Each of the twelve slots in a servo motor's stator needs its iron walls insulated from coils on a 400 V drive, at winding temperatures up to 155 °C. Measured from the motor's axis along the slot's centreline, the slot is 11.1 mm wide at 42 mm and 18.9 mm at 56.5 mm, and its floor is a shallow V with its point at 59.0 mm. The mouth toward the bore is 3.4 mm wide and must stay free for a winding needle of 2.2 mm; the coils leave 0.33 mm along the slot's flanks, and a wedge that closes the slot later needs a ledge on each side of the mouth. The stack is 300 mm long, the wire turns only 3 mm beyond each end, and end caps support the insulation up to there; 4,800 are needed a year.

The liner has to be thin, continuous round the slot, and longer than the iron. I use PPSU film 0.3 mm thick, which is good for 180 °C and fits the 0.33 mm that the coils leave. It is cut flat and folded along five lines, at the two corners by the mouth, the two at the root and the shallow point of the floor, with 0.6 mm outside radii.

The edges fold in under the tooth tips and end 4 mm apart. That keeps them 0.3 mm back from each side of the 3.4 mm mouth, out of the needle's way, and gives the wedge its two ledges.

The length is 306 mm, so a 3 mm cuff stands out at each end. The wire leaves the slot over film and not over the sharp edge of the last sheet. Folding needs no mould, and a change of slot shape costs only a new blank.

The model, in FreeCAD:

```python
"""Slot liner."""

from math import cos, radians, tan
import FreeCAD as App
import Part
from FreeCAD import Vector

STACK_L = 300
SLOTS = 12
SLOT_PITCH = 360 // SLOTS
TOOTH_W = 11
TOOTH_ROOT = 57
SLOT_FROM = 42
SLOT_R = 0.6
LINER_T = 0.3
LINER_LIP = 2
LINER_CUFF = 3


def swung(point, angle):
    v = App.Rotation(Vector(0, 0, 1), angle).multVec(Vector(point[0], point[1], 0))
    return v.x, v.y


def slot_corners():
    """One side of the slot that lies along +x: under the tooth's tip, at its root, and the middle of the slot's floor."""
    half = radians(SLOT_PITCH / 2)
    return [(SLOT_FROM, SLOT_FROM * tan(half) - TOOTH_W / 2 / cos(half)), swung((TOOTH_ROOT, -TOOTH_W / 2), SLOT_PITCH / 2), (TOOTH_ROOT / cos(half), 0)]


def both_sides(side):
    return side + [(x, -y) for x, y in side[-2::-1]]


def rounded_prism(face, length, radius):
    """The face extruded upwards, with its upright edges rounded."""
    prism = face.extrude(Vector(0, 0, length))
    upright = [e for e in prism.Edges if e.BoundBox.ZLength > length / 2]
    return prism.makeFillet(radius, upright)


length = STACK_L + 2 * LINER_CUFF
points = [Vector(x, y, 0) for x, y in both_sides(slot_corners())[::-1]]
section = Part.Face(Part.makePolygon(points + points[:1]))
bore = section.makeOffset2D(-LINER_T).Faces[0]

liner = rounded_prism(section, length, SLOT_R)
liner = liner.cut(rounded_prism(bore, length, SLOT_R - LINER_T))
liner = liner.cut(Part.makeBox(2, 2 * LINER_LIP, length, Vector(SLOT_FROM - 1, -LINER_LIP, 0)))

result = liner
Part.show(result)
```
